Inside a sideboard's cupboard, out of sight, a loose shelf 380 mm deep rests on one support at each side. With all its crockery stacked at one end, a support carries about 270 N. Measured forward from the rear edge of the cupboard's side, solid uprights run from 0 to 88 mm and from 412 to 500, with 2.8 mm pilot holes at 50 and 450, all at one height. The panel between them lies 7 mm behind their faces and must stay free to move. The back board ends at 6 mm, a front stile begins at 476, and the shelf reaches from 7 to 387. Its underside is 15 mm above the pilot holes, and its end stands 1 mm off the side. Yearly need: 120.

Nobody sees this piece and its load is small, so it is a plain pine strip, sawn to 448 × 30 × 20 mm and left bare. At that length it clears the front stile by 2 mm and the back board by 20.

Two 4 mm countersunk screws, 400 mm apart, go into the solid uprights only. The strip bridges the panel without touching it, so the panel can still swell and shrink.

Set on edge, the 30 mm height does the carrying. With 270 N spread under the shelf, the bending moment is about 14 N·m, and 14,000 / (20 × 30²/6) gives about 5 MPa, which is little for pine. The 20 mm thickness leaves the shelf 19 mm to rest on. The screws sit at mid-height, so the strip can be fitted either way up.

CAD program (CadQuery, mm):

```python
"""Cleat. X runs along it, with 0 at 250 mm forward of the rear edge of the cupboard's side.
Y = 0 is the height of the pilot holes, and Z points from the side into the cupboard."""

import cadquery as cq

CLEAT_L, CLEAT_W, CLEAT_T, CLEAT_SCREW = 448, 30, 20, 200
BOTH = (1, -1)


def countersink(body, points, screw):
    return body.pushPoints(points).cskHole(screw + 0.5, 2 * (screw + 0.1), 90)


result = cq.Workplane("XY").box(CLEAT_L, CLEAT_W, CLEAT_T, centered=(True, True, False))
result = countersink(
    result.faces(">Z").workplane(), [(s * CLEAT_SCREW, 0) for s in BOTH], 4
)
```
